- Closes the tilted head of a serving robot from below, above the top tray.
- Datum: plane of the head's rim, tilted 31°. Its foremost point is the origin, y forward, z square to the plane.
- Above: a cover with the same outline, 297 long, 324 wide at the front seam and about 340 at its widest, with screw bosses at (±150, −172) and (±30, −275).
- Between them: a 2.5 mm steel bracket under the plane, with ribs down to z = −30 at y = −100. Screws, 4.2 × 16 tapping, pass through it from below.
- In front it meets a white column skin; at its foot, a column lining 264 wide, flat over 234 between its rounded corners.
- Load: a hand lifts the head's edge with 100 N.
- Steam and splashes from food. Guests look at it from the side.
- 2,000 a year, straight-opening mould.

This is the transition from a flat column to a broad, leaning head, and food stands right below. A smooth shell that is blended from one outline to the other leaves no ledge for grease. It is injection moulded in black ABS, nominally 3 mm thick, and drawn square to the rim. The flanks stand steeper at the front seam than behind it. An inner face set in 7.8 mm sideways there would swell the wall to about 6 mm and leave sink marks where guests look. So at the seam it is set in by 3.7 mm at most, which leaves about 3 mm. From there the wall grows gradually, to about 4 mm where the flank turns under the head.

Four wells lead the screws up through the shell. Each has a 4 mm floor that bears on the steel bracket. A 16 mm screw passes 4 mm of plastic and 2.5 mm of steel and still has 9.5 mm for the cover's boss. The same four screws so clamp underside, bracket and cover together, and a 100 N lift is taken by the steel.

The rim stops 0.2 mm short of the plane. That fine gap keeps the two edges from touching before the screws are tight.

The model, in CadQuery:

```python
"""Head underside."""

import math
import cadquery as cq

SIDES = (1, -1)
FAR = 700  # reach of a trimming cut
WALL = 3
DRAFT = 1
BOSS_CLEAR = 4.6
WELL_D = 10  # sinks a screw head
BODY_R = 237
WAIST_Z = 290
WAIST_FILLET = 70
EDGE_Y = 196  # white shell meets black liner
EDGE_X = math.sqrt(BODY_R ** 2 - EDGE_Y ** 2)
NECK = [
    (BODY_R, 945, 0, 60, EDGE_X, 117, 0),
    (BODY_R, 966, 7, 61, 133.5, 116, 0),
    (BODY_R, 981, 17, 74, 134, 113, 1),
    (BODY_R, 992, 25, 121, 137, 106, 4),
    (BODY_R, 1001, 28.5, 206, 145, 96, 13),
    (BODY_R, 1009, 30, 282, 156, 88, 22),
    (BODY_R, 1018, 31, 297, 162, 86, 24),
]
SEAM_BEND_Z, SEAM_BEND_R = 975, 136  # the seam sweeps back under the head
RIM_GAP = 0.2  # shadow gap under the head cover
HEAD_SCREWS = [(side * x, y) for side in SIDES for x, y in ((150, -172), (30, -275))]
BRACKET_T = 2.5


def tilted(y, z, tilt):
    return cq.Plane(
        origin=(0, y, z),
        xDir=(1, 0, 0),
        normal=(0, math.sin(math.radians(tilt)), math.cos(math.radians(tilt))),
    )


def posts(z, d, height):
    """A drafted boss at each head screw, from its free end at z down to its root."""
    root_r = d / 2 + height * math.tan(math.radians(DRAFT))
    post = cq.Solid.makeCone(d / 2, root_r, height, cq.Vector(0, 0, 0), cq.Vector(0, 0, -1))
    return (
        cq.Workplane("XY", origin=(0, 0, z))
        .pushPoints(HEAD_SCREWS)
        .eachpoint(lambda loc: post.moved(loc), True)
        .combine()
    )


HEAD = tilted(*NECK[-1][:3])


def seam_depth(y, z, tilt):
    """How far behind a neck row's foremost point the white shell ends."""
    cos, sin = math.cos(math.radians(tilt)), math.sin(math.radians(tilt))
    straight = (y - EDGE_Y) / cos
    if z + straight * sin <= SEAM_BEND_Z:
        return straight
    dy, dz = y - EDGE_Y + SEAM_BEND_R, z - SEAM_BEND_Z
    mid = dy * cos - dz * sin
    return mid - math.sqrt(mid ** 2 - dy ** 2 - dz ** 2 + SEAM_BEND_R ** 2)


def flank(row, start, side_inset, back_inset, beyond=0, seam_shift=0):
    """Control points of a neck row's flank, from the seam round to the flat back; `seam_shift` moves only its end at the seam outward."""
    length, half, flat, swell = row[3:]
    depth = length - back_inset + start[1]
    points = [
        cq.Vector(start[0] + seam_shift, start[1]),
        cq.Vector(start[0] + swell, start[1] - 0.28 * depth),
        cq.Vector(half - side_inset + swell - 0.3 * (half - flat), back_inset - length),
        cq.Vector(flat - side_inset / 3, back_inset - length),
    ]
    for level in (3, 2, 1):
        points[:level] = [p + (p - q) * beyond for p, q in zip(points[:level], points[1:])]
    return [(p.x, p.y) for p in points]


def nape_section(index, inset):
    row, before, after = NECK[index], NECK[max(index - 1, 0)], NECK[min(index + 1, len(NECK) - 1)]
    plane = tilted(*row[:3])
    run = tilted(*after[:3]).toWorldCoords((0, -after[3])) - tilted(*before[:3]).toWorldCoords((0, -before[3]))
    back_inset = inset / run.normalized().dot(plane.zDir)  # keeps the wall even where the skin leans
    side_inset = 1 + (3 * inset + back_inset) / 4
    seam_shift = (back_inset - inset) / 5  # the flank is steeper at the seam, where a full inset would thicken the wall
    points = flank(row, (row[4] - side_inset, -seam_depth(*row[:3])), side_inset, back_inset, 0.15 + inset / 100, seam_shift)
    mirrored = [(-x, y) for x, y in reversed(points)]
    return cq.Workplane(plane).bezier(points).lineTo(*mirrored[0]).bezier(mirrored).close().val()


def behind_seam():
    """All that lies behind the white shell of the tall column, above the waist."""

    def bend(angle):
        a = math.radians(angle)
        return EDGE_Y - SEAM_BEND_R + SEAM_BEND_R * math.cos(a), SEAM_BEND_Z + SEAM_BEND_R * math.sin(a)

    top = bend(60)
    end = (top[0] - FAR * math.sin(math.radians(60)), top[1] + FAR * math.cos(math.radians(60)))
    return (
        cq.Workplane("YZ")
        .moveTo(*bend(0))
        .threePointArc(bend(30), top)
        .lineTo(*end)
        .lineTo(end[0], WAIST_Z)
        .lineTo(EDGE_Y - WAIST_FILLET, WAIST_Z)
        .tangentArcPoint((EDGE_Y, WAIST_Z + WAIST_FILLET), relative=False)
        .close()
        .extrude(FAR, both=True)
    )


def in_head(shape):
    """Moves a shape from the robot's frame to the head's."""
    return cq.Workplane(obj=shape.moved(HEAD.location.inverse))


def nape_form(inset):
    return in_head(cq.Solid.makeLoft([nape_section(index, inset) for index in range(len(NECK))]))


SEAT_Z = -BRACKET_T - WALL - 1

above_rim = (
    cq.Workplane("XY", origin=(0, 0, -RIM_GAP))
    .box(2 * FAR, 2 * FAR, FAR, centered=(True, True, False))
)
screw_holes = (
    cq.Workplane("XY", origin=(0, 0, SEAT_Z))
    .pushPoints(HEAD_SCREWS)
    .circle(BOSS_CLEAR / 2)
    .extrude(10, both=True)
)

underside = (
    posts(-BRACKET_T, WELL_D + 4, 60)  # screw wells
    .intersect(nape_form(WALL / 2))
    .union(nape_form(0).cut(nape_form(WALL)))
    .intersect(in_head(behind_seam().val()))
    .cut(above_rim)
    .cut(posts(SEAT_Z, WELL_D - 1, 60))
    .cut(screw_holes)
)

result = underside
```
